A kit car slows its motor with two round-belt drives. This is the large wheel of both.

- Belt: rubber cord, 1.2 mm thick, at 0.9 N in each strand. It comes from a small wheel on which it runs at 3.82 mm radius. The speed should fall about 2.9 times.
- Shaft: cross axle, 4.7 mm over the tips, 1.86 mm arms. The wheel must turn with it and come off by hand.
- Room: a 4.2 mm wide lane; another axle, 4.7 mm thick, passes 16 mm from the centre.
- On one of the two, a pin 7 mm from the centre drives a rod with up to 2.9 N. The pin snaps through a 4.9 mm hole in 3.2 mm of material, and its collar is 6 mm wide and 0.8 mm high.
- Runs dry indoors at up to about 490 rpm.
- 200,000 a year for this set.

A reduction of 2.9 needs a running radius of about 11.2 mm. The groove's root is 20.8 mm across, and the wedged cord's middle lies 0.77 mm above it, which gives 11.17 mm and a ratio of 2.93. The outside is 24 mm, so the nearby axle stays 1.65 mm clear.

The groove's flanks stand at 30° to its middle plane and its root is only 0.5 mm wide. The cord therefore hangs on the flanks and grips without much tension.

The wheel is 3.8 mm thick at hub and rim. Between them it steps down to 3.2 mm, the thickness the pin needs. Six holes on the 7 mm circle, with 6.2 × 0.8 mm recesses for the collar, give the builder a choice of position.

ABS is stiff enough for these loads and keeps the bore's 0.02 mm grip on the axle. Two slides in the injection mould form the groove.

The part in FreeCAD (millimetres):

```python
"""Pulley."""

from math import cos, radians, sin, sqrt, tan

import FreeCAD as App
import Part
from FreeCAD import Vector

PITCH = 8
GAP = 0.1  # each piece stands this far inside its grid cell
PLATE_H = 3.2
GRIP = 0.02  # interference of what a hand slides along an axle, as the system's pieces hold +-0.01
HOLE_D = 4.9  # the system's pin and axle hole
RECESS_D = 6.2
RECESS_H = 0.8
HALF_UNIT = PITCH / 2 - 2 * GAP
AXLE_D = 4.7
AXLE_ARM = 1.86
CROSS_D = AXLE_D - GRIP  # the system's cross bore grips an axle's tips only
CROSS_ARM = AXLE_ARM + GRIP  # its flanks are free, and carry the torque
HUB_D = 7.4
LEAD_IN = 0.3
PULLEY_D = 24
PULLEY_ROOT_D = 20.8
PULLEY_RIM_BORE = 20.4
PULLEY_HOLES = 6
CRANK_R = 7
GROOVE_ROOT_W = 0.5  # narrow enough for the cord to wedge on the flanks
GROOVE_FLANK = 30

Z = Vector(0, 0, 1)


def cross(across, arm):
    """Section of a cross axle or of its bore."""
    r = across / 2
    a = arm / 2
    t = sqrt(r**2 - a**2)
    quarter = [
        Part.Arc(Vector(t, -a, 0), Vector(r, 0, 0), Vector(t, a, 0)).toShape(),
        Part.LineSegment(Vector(t, a, 0), Vector(a, a, 0)).toShape(),
        Part.LineSegment(Vector(a, a, 0), Vector(a, t, 0)).toShape(),
    ]
    edges = [e.rotated(Vector(), Z, 90 * i) for i in range(4) for e in quarter]
    return Part.Face(Part.Wire(edges))


def cross_bore(length, tips=CROSS_D):
    """A cross bore along z, about z = 0, with a lead-in at each mouth."""
    section = cross(tips, CROSS_ARM).translated(Vector(0, 0, -length / 2))
    bore = section.extrude(Vector(0, 0, length))
    leads = [
        Part.makeCone(1.4, 1.4 + LEAD_IN, LEAD_IN, Vector(0, 0, side * (length / 2 - LEAD_IN)), Vector(0, 0, side))
        for side in (1, -1)
    ]
    return bore.multiFuse(leads).removeSplitter()


def groove(root_d, outer_d):
    """The V groove that a round belt lies in, about z = 0."""
    depth = (outer_d - root_d) / 2 + 0.2
    mouth = GROOVE_ROOT_W / 2 + depth * tan(radians(GROOVE_FLANK))
    profile = Part.makePolygon([
        Vector(root_d / 2, 0, -GROOVE_ROOT_W / 2),
        Vector(root_d / 2 + depth, 0, -mouth),
        Vector(root_d / 2 + depth, 0, mouth),
        Vector(root_d / 2, 0, GROOVE_ROOT_W / 2),
        Vector(root_d / 2, 0, -GROOVE_ROOT_W / 2),
    ])
    return Part.Face(profile).revolve(Vector(), Z, 360)


part = Part.makeCylinder(PULLEY_D / 2, HALF_UNIT, Vector(0, 0, -HALF_UNIT / 2))

for side in (1, -1):
    base = Vector(0, 0, side * PLATE_H / 2)
    outward = Vector(0, 0, side)
    ring = Part.makeCylinder(PULLEY_RIM_BORE / 2, 1, base, outward)
    part = part.cut(ring.cut(Part.makeCylinder(HUB_D / 2, 1, base, outward)))

for i in range(PULLEY_HOLES):
    angle = radians(i * 360 / PULLEY_HOLES)
    x, y = CRANK_R * cos(angle), CRANK_R * sin(angle)
    part = part.cut(Part.makeCylinder(HOLE_D / 2, PLATE_H + 2, Vector(x, y, -PLATE_H / 2 - 1)))
    part = part.cut(Part.makeCylinder(RECESS_D / 2, RECESS_H + 1, Vector(x, y, -PLATE_H / 2 - 1)))

part = part.cut(groove(PULLEY_ROOT_D, PULLEY_D))
part = part.cut(cross_bore(HALF_UNIT))

result = part.removeSplitter()
Part.show(result)
```
